Carries everything that spins with the motor in a large robot-arm joint. Heights count from the end face of the reducer's input shaft.

- Shaft end: 42 mm outside, hollow, four M3 threads on a 35.5 mm circle. A slowly turning 20 mm cable tube passes through the middle.
- Motor rotor: bore 51, from -0.5 to 15.5, bonded.
- Brake: a wave washer 50 x 60, 1.4 high when pressed, then a disc 1.5 thick with its underside at 23.5. The disc must be able to slip. A 50 mm shaft circlip, 2 thick, holds the stack.
- Encoder ring: bore 48, 3 long, from 31.5.
- Room: the windings leave a 64.4 mm bore up to 20; a fixed plate lies at 35.5.
- 3000 rpm; 1.7 N m from the motor, 1.6 N m when the brake slips.
- Three a year, in a greased, closed housing.

Every neighbour is round and shares one axis, so I turn the hub from 6061-T6 with its seats stepped along the length. Aluminium keeps the spinning mass low.

A recess 2.5 mm deep centres it on the shaft's 42 mm end. Four M3 screws hold it through a 3 mm floor; 1.7 N m on their 35.5 mm circle is only 96 N of friction in all. The cup above the floor is 42 mm wide, because the screw heads reach out to 41. The floor's bore of 28.4 mm leaves the cable tube 4.2 mm all round.

The rotor slides on from below, over a 50.95 mm seat, up to a collar. That collar is 60 mm across, the washer's full width, and still clears the windings by 2.2 mm a side. Its upper face at 22.1 leaves the washer its 1.4 mm under the disc. The circlip's groove leaves 2.5 mm of wall. The hub ends at 34.5, 1 mm below the fixed plate.

The model, in OpenSCAD:

```openscad
/* Large rotor hub. The end face of the reducer's input shaft, from which the brief counts, lies at z = 52.5. */

$fn = 96;
eps = 0.01;

FIT = 0.05;

shaft_bore = 29;
in_d = 42;
in_end = 52.5;
in_pcd = 35.5;
in_m = 3;
rotor_bore = 51;
shelf = 68;
cup = 42;
journal_d = 50;
collar_d = 60;
collar_h = 6.6;
disc_t = 1.5;
clip_t = 2;
groove = 47;
ring_bore = 48;
wave_h = 1.4;
post = 20;

CLIP_PLAY = 0.1;
HUB_FLOOR = 3;
RING_H = 3;

disc = shelf + collar_h + wave_h;
plate = shelf + post;
ring = plate - 1 - RING_H;

// Even places on a circle; the first lies half a step from the x axis.
module circle_of(pcd, count) {
    for (k = [0 : count - 1])
        rotate([0, 0, (k + 0.5) * 360 / count])
            translate([pcd / 2, 0, 0])
                children();
}

// A profile of (radius, z), with its chamfers.
module rotor_hub_profile() {
    low = in_end - 2.5;
    collar = shelf + collar_h;
    clip = disc + disc_t;
    top = ring + RING_H;
    recess = (in_d + FIT) / 2;
    seat = (rotor_bore - FIT) / 2;
    journal = (journal_d - FIT) / 2;
    ring_seat = (ring_bore - FIT) / 2;
    bore = shaft_bore / 2 - 0.3;

    polygon([
        [recess, low + 0.3],
        [recess + 0.3, low],
        [seat - 0.4, low],
        [seat, low + 0.4],
        [seat, shelf],
        [collar_d / 2, shelf],
        [collar_d / 2, collar],
        [journal, collar],
        [journal, clip - CLIP_PLAY],
        [groove / 2, clip - CLIP_PLAY],
        [groove / 2, clip + clip_t],
        [journal, clip + clip_t],
        [journal, ring],
        [ring_seat, ring],
        [ring_seat, top - 0.3],
        [ring_seat - 0.3, top],
        [cup / 2, top],
        [cup / 2, in_end + HUB_FLOOR],
        [bore, in_end + HUB_FLOOR],
        [bore, in_end],
        [recess, in_end]
    ]);
}

difference() {
    rotate_extrude()
        rotor_hub_profile();

    translate([0, 0, in_end - eps])
        circle_of(in_pcd, 4)
            cylinder(d = in_m + 0.2, h = HUB_FLOOR + 2 * eps);
}
```
